One long side of a driverless vehicle's welded chassis, through which the batteries are drawn. Lengths run from the vehicle's middle, heights from the floor; the outer face lies 277 mm from the centre line. 100 a year, indoors.

- The battery unit passes out at the middle: 247 mm wide, from 69 to 276 mm high.
- Two 19 mm cross shafts are pushed in from outside at ±274, 118 high. Their blocks on the inner face each take two M6 screws, 100 apart at 103 high. These screws may not stand proud outside.
- Two conveyor units rest at 298 high and put up to 2700 N on this side, while loads enter over it. Their M10 screws lie 41 mm in from the outer face, at -475, -285, 205 and 395, with 8 mm pins at ±340.
- A 543 mm wide hood slides in from each end, up to ±545.
- Cross members are welded inside, the last at ±790.
- Keep 30 mm off the floor and within 1750 mm overall.

The plate has to be a beam, a shelf and a doorway at once, so I cut it from 4.76 mm S235 and fold its top edge inward.

- The fold makes a ledge 64 mm wide at 298 high. Taking 100 mm of ledge for each screw, it bends with 675 x 38.6 / 378 = 69 MPa.
- The ledge stops at ±544, because further out it would block the hoods.
- The opening is 320 x 228 mm with 3 mm corners. No conveyor screw lies above it.
- Holes of 34 mm let the cross shafts in with their end washers.
- The block screws are countersunk. Their seats are 3.4 mm deep, which this thickness just holds.
- The ledge has 12.5 mm holes for the collars of M10 weld nuts, and 7.98 mm holes that grip the pins.

The ends are stepped in outline, and the plate has further round holes and slots.

CAD program (FreeCAD, mm):

```python
"""Hatch side plate."""

import math

import FreeCAD as App
import Part
from FreeCAD import Vector

SKIN = 1.52
LIGHT = 1.9
STIFF = 2.28
BOX = 2.66
FRAME = 3.04
SIDE = 4.76
HEAVY = 6.35
BEND_RADIUS = {1.21: 1.3, SKIN: 1.6, LIGHT: 2.5, STIFF: 2.5, BOX: 3.2, FRAME: 3.2, 3.42: 5, SIDE: 5, HEAVY: 8}
CLEAR = {3: 3.4, 4: 4.5, 5: 5.5, 6: 6.6, 8: 9, 10: 11}
DOWEL_HOLE = 7.98
WELD_NUTS = {8: (14, 6.5, 10.5, 0.9), 10: (17, 8, 12.5, 1.15)}  # DIN 929: across flats, height, the hole for its collar, the collar's height
CHASSIS_X, CHASSIS_BOTTOM, CHASSIS_TOP = 277, 35, 298
INNER_X = CHASSIS_X - SIDE
LEDGE_X, STEP_Y, WALL_TOP = 213, 544, 286  # the top ledge carries the conveyors
SIDE_END = [(806, CHASSIS_BOTTOM, 3), (806, 60, 4), (836, 76, 6), (836, 114, 8), (792, 120, 6), (790, 165, 6), (823, 178, 5), (823, 247, 10), (STEP_Y, 262, 5), (STEP_Y, WALL_TOP, 0)]
PIVOT_Y, PIVOT_Z, PIVOT_BOLT_SPAN, PIVOT_BOLT_Z = 274, 118, 100, 103
SIDE_HOLES = [(36, 200, 144), (34, PIVOT_Y, PIVOT_Z), (34, 452, PIVOT_Z)]  # diameter, y, z; the cross shaft goes in through the second
SIDE_SLOTS, SLOT_HOLES, REAR_SIDE_HOLE = [(-409, 253), (-366, 253), (409, 253), (452, 253)], [(-372, 241), (445, 241)], (549, PIVOT_Z)
HATCH_Y = 160
HATCH_BOTTOM = 50
HATCH_TOP = 278
BAY_BOLTS, BAY_DOWELS = [(s * 236, s * y) for s in (-1, 1) for y in (-55, 135)], [(-236, 0), (236, 0)]  # a key reaches each bolt past the roller motor
BAY_Y = 340
WAYS = {"x": Vector(1, 0, 0), "y": Vector(0, 1, 0), "z": Vector(0, 0, 1)}
OVERCUT = 1


def point(axis, level, uv):
    """A point on a section: across x it is drawn in (y, z), across y in (x, z), across z in (x, y)."""
    u, v = uv
    return {"x": Vector(level, u, v), "y": Vector(u, level, v), "z": Vector(u, v, level)}[axis]


def mirrored(points):
    return [(-u, *rest) for u, *rest in reversed(points)]


def rect(u0, u1, v0, v1, radius=0):
    return [(u0, v0, radius), (u1, v0, radius), (u1, v1, radius), (u0, v1, radius)]


def outline(axis, level, corners):
    """A face through corners (u, v, radius), rounded where the radius is not 0."""
    points = [point(axis, level, c[:2]) for c in corners]
    bends = []
    for i, corner in enumerate(points):
        radius = corners[i][2]
        if not radius:
            bends.append((corner, None, corner))
            continue
        back = (points[i - 1] - corner).normalize()
        ahead = (points[(i + 1) % len(points)] - corner).normalize()
        half = back.getAngle(ahead) / 2
        setback = radius / math.tan(half)
        middle = corner + (back + ahead).normalize() * (radius / math.sin(half) - radius)
        bends.append((corner + back * setback, middle, corner + ahead * setback))
    edges = []
    for (start, middle, end), following in zip(bends, bends[1:] + bends[:1]):
        if middle is not None:
            edges.append(Part.Arc(start, middle, end).toShape())
        edges.append(Part.LineSegment(end, following[0]).toShape())
    return Part.Face(Part.Wire(edges))


def plate(axis, start, end, corners):
    """Extrudes an outline along an axis."""
    return outline(axis, start, corners).extrude(WAYS[axis] * (end - start))


def holes(axis, start, end, diameter, points):
    return [Part.makeCylinder(diameter / 2, end - start, point(axis, start, p), WAYS[axis]) for p in points]


def slots(start, end, length, width, points, way="y"):
    """Slots across x, with their length along way."""
    along = WAYS[way]
    side = WAYS["x"].cross(along) * (width / 2)
    reach, tip = along * ((length - width) / 2), along * (length / 2)
    shapes = []
    for p in points:
        centre = point("x", start, p)
        a, b = centre - reach, centre + reach
        wire = Part.Wire([
            Part.LineSegment(a - side, b - side).toShape(),
            Part.Arc(b - side, centre + tip, b + side).toShape(),
            Part.LineSegment(b + side, a + side).toShape(),
            Part.Arc(a + side, centre - tip, a - side).toShape(),
        ])
        shapes.append(Part.Face(wire).extrude(WAYS["x"] * (end - start)))
    return shapes


def countersunk(start, end, face, size, points):
    """Clearance holes with the 90 degree seat of an ISO 10642 head."""
    seats = [Part.makeCone(1.12 * size, 0.5 * size, 0.62 * size, point("x", face, p), Vector(-1, 0, 0)) for p in points]
    return holes("x", start, end, CLEAR[size], points) + seats


side = plate("x", INNER_X, CHASSIS_X, SIDE_END + mirrored(SIDE_END))

# Bent sheet, with one radius inside the bend
radius = BEND_RADIUS[SIDE]
top = plate("y", -STEP_Y, STEP_Y, [
    (CHASSIS_X, WALL_TOP - 10, 0),
    (CHASSIS_X, CHASSIS_TOP, radius + SIDE),
    (LEDGE_X, CHASSIS_TOP, 0),
    (LEDGE_X, CHASSIS_TOP - SIDE, 0),
    (INNER_X, CHASSIS_TOP - SIDE, radius),
    (INNER_X, WALL_TOP - 10, 0),
])
part = side.fuse(top).removeSplitter()

faces = (INNER_X - OVERCUT, CHASSIS_X + OVERCUT)
cuts = []
for diameter, y, z in SIDE_HOLES:
    cuts += holes("x", *faces, diameter, [(-y, z), (y, z)])
block_bolts = [(y + s * PIVOT_BOLT_SPAN / 2, PIVOT_BOLT_Z) for y in (-PIVOT_Y, PIVOT_Y) for s in (-1, 1)]
cuts += countersunk(*faces, CHASSIS_X, 6, block_bolts)
cuts += slots(*faces, 30, 6, SIDE_SLOTS)
cuts += holes("x", *faces, 5.5, SLOT_HOLES)
cuts += slots(*faces, 34, 22, [REAR_SIDE_HOLE], "z")
ledge = (CHASSIS_TOP - SIDE - OVERCUT, CHASSIS_TOP + OVERCUT)
cuts += holes("z", *ledge, WELD_NUTS[10][2], [(abs(x), y + s * BAY_Y) for x, y in BAY_BOLTS if x < 0 for s in (-1, 1)])
cuts += holes("z", *ledge, DOWEL_HOLE, [(BAY_DOWELS[1][0], s * BAY_Y) for s in (-1, 1)])
cuts.append(plate("x", *faces, rect(-HATCH_Y, HATCH_Y, HATCH_BOTTOM, HATCH_TOP, 3)))
part = part.cut(cuts)

result = part.mirror(Vector(0, 0, 0), Vector(1, 0, 0))
Part.show(result)
```
